Rock cores, 5.5 mm across and 7 long, end up in a container on the rover's side wall. The arm's drill must be able to shed them into it from above with no help from a motor.

The wall offers two M3 threads, 32 mm apart on a level line; take their middle as zero. A solar panel overhangs the wall by 37 mm, 48 mm above.

The drill comes down plumb. Its nose is 28 mm across. Below the nose's face, a 7.5 mm crown reaches 13.3 mm. Round the crown is a loose ring, 12 mm across and 2 thick, whose top lies 2.5 mm below the nose. If that ring is held while the drill rises 6 mm, the core drops out.

The arm may pull up with 5 N. The box should hold a dozen cores or more, come off for emptying, and not collect dew. Two a year.

The roof does the work. It has a keyhole: the ring passes a 13.5 mm opening, the arm moves 9 mm sideways, and an 8.5 mm slot then lets the crown rise but holds the 12 mm ring by 1.75 mm on each side. At 1.2 mm the roof fits the 2.5 mm gap between nose and ring.

The keyhole lies 54 mm from the wall. The nose's 14 mm radius then clears the panel's edge by 3 mm, which makes the box 63 mm long. It is 26 wide and 22 high. With the drill in place about 8 mm remain under the crown, enough for a 7 mm core to fall.

A closed box with a keyhole, two a year, suits powder printing in PA12: no mould, and loose powder leaves by the keyhole. A 2.2 mm thick ear below takes the two screws. A 5 N pull at 54 mm leans the roof's edge on the wall, 27 mm above the screws, which then hold 10 N. Over the 5 mm from screws to floor, that bends the ear with about 2.4 MPa where it meets the 26 mm wide box. A 2 mm hole in the floor drains dew. Cores come out through the keyhole.

CAD program (CadQuery, mm):

```python
"""Sample box. The origin lies on the wall, in the middle of the roof's edge, 27 above the middle of the two threads; +x points outward. It is unscrewed, and emptied through the keyhole."""

import cadquery as cq

CLEAR = {1.6: 1.8, 2: 2.4, 2.5: 2.9, 3: 3.4, 4: 4.5}  # clearance holes, ISO 273
PIVOT_Y = -60  # the middle of the two threads, along the rover
BULKHEAD_Y = 16
BULKHEADS_Y = (PIVOT_Y - BULKHEAD_Y, PIVOT_Y + BULKHEAD_Y)
SAMPLE_BOX, SAMPLE_TOP, SAMPLE_WALL, SAMPLE_EAR, SAMPLE_SCREWS_Z = (63, 26, 22), 250, 1.2, (40, 10, 2.2), 223  # SAMPLE_TOP and SAMPLE_SCREWS_Z: heights of the roof and the screws above the ground
KEYHOLE_X, KEYHOLE_D, KEYHOLE_W, KEYHOLE_L = 54, 13.5, 8.5, 9  # the tool's ejector ring passes the hole, and is caught under the slot
DRAIN_D = 2

(length, width, height), (ear_w, ear_h, ear_t), t = SAMPLE_BOX, SAMPLE_EAR, SAMPLE_WALL

ear = (
    cq.Workplane("YZ")
    .center(0, SAMPLE_SCREWS_Z - SAMPLE_TOP + t)
    .rect(ear_w, ear_h + 2 * t)
    .extrude(ear_t)
    .edges("|X")
    .fillet(2)
)
cavity = (
    cq.Workplane("XY", origin=(length / 2, 0, t - height))
    .rect(length - 2 * t, width - 2 * t)
    .extrude(height - 2 * t)
    .edges("|Z")
    .fillet(t)
)
keyhole = (
    cq.Workplane("XY", origin=(KEYHOLE_X, 0, 0))
    .slot2D(KEYHOLE_L + KEYHOLE_W, KEYHOLE_W, 90)
    .extrude(-t)
    .moveTo(0, KEYHOLE_L / 2)
    .circle(KEYHOLE_D / 2)
    .extrude(-t)
)
screws = (
    cq.Workplane("YZ")
    .pushPoints([(y - PIVOT_Y, SAMPLE_SCREWS_Z - SAMPLE_TOP) for y in BULKHEADS_Y])
    .circle(CLEAR[3] / 2)
    .extrude(ear_t)
)
drain = cq.Workplane("XY", origin=(length / 2, 0, -height)).circle(DRAIN_D / 2).extrude(t)

result = (
    cq.Workplane("XY", origin=(0, 0, -height))
    .box(length, width, height, centered=(False, True, False))
    .edges("|Z and >X")
    .fillet(2 * t)
    .union(ear)
    .cut(cavity)
    .cut(keyhole)
    .cut(screws)
    .cut(drain)
)
```
